At the end of a shredder shaft this piece clamps a bearing, and through it a sleeve and a gear, with about 30 kN from one M16 screw in the shaft's tip. The bearing's inner ring has a 65 mm bore and an 80 mm outside diameter, and the shaft ends 1 mm inside the ring's face; the piece must pass through an 84 mm opening, and a cap closes the space 31 mm out from the ring. It turns with the shaft in the bearing's grease, and the yearly need is 120.

The force has to go from the screw in the middle to a narrow ring near the rim, so this is a thick disc in bending. Half of 30 kN on an arm of about 15 mm, over a section modulus of roughly 1,220 mm³, gives 185 MPa across the diameter. C45 at 12 mm thick carries that.

The 78 mm diameter covers nearly all of the inner ring's face, stays clear of the rollers and leaves 3 mm all round in the 84 mm opening. Because the shaft stops short, the disc bears on the ring and not on the shaft.

A 17.5 mm hole with a 90 degree countersink takes the screw's head flush, which keeps the space under the cap free. The disc is turned from bar and left bare, as grease protects it.

The model, in FreeCAD:

```python
"""Idler washer."""

import FreeCAD as App
import Part
from FreeCAD import Vector

END_WASHER_T = 12
END_THREAD = 16
IDLER_WASHER_D = 78
CLEARANCE = {4: 4.5, 5: 5.5, 6: 6.6, 8: 9, 10: 11, 12: 13.5, 16: 17.5}
COUNTERSUNK = {8: (17.92, 5), 16: (33.6, 10)}
diameter = IDLER_WASHER_D

washer = Part.makeCylinder(diameter / 2, END_WASHER_T)
washer = washer.makeChamfer(0.5, [e for e in washer.Edges if isinstance(e.Curve, Part.Circle)])

# A 90 degree countersink is as deep as its radius
sink_radius = COUNTERSUNK[END_THREAD][0] / 2
hole = Part.makeCylinder(CLEARANCE[END_THREAD] / 2, END_WASHER_T + 2, Vector(0, 0, -1))
sink = Part.makeCone(0, sink_radius, sink_radius, Vector(0, 0, END_WASHER_T - sink_radius))

result = washer.cut(hole).cut(sink).removeSplitter()
Part.show(result)
```
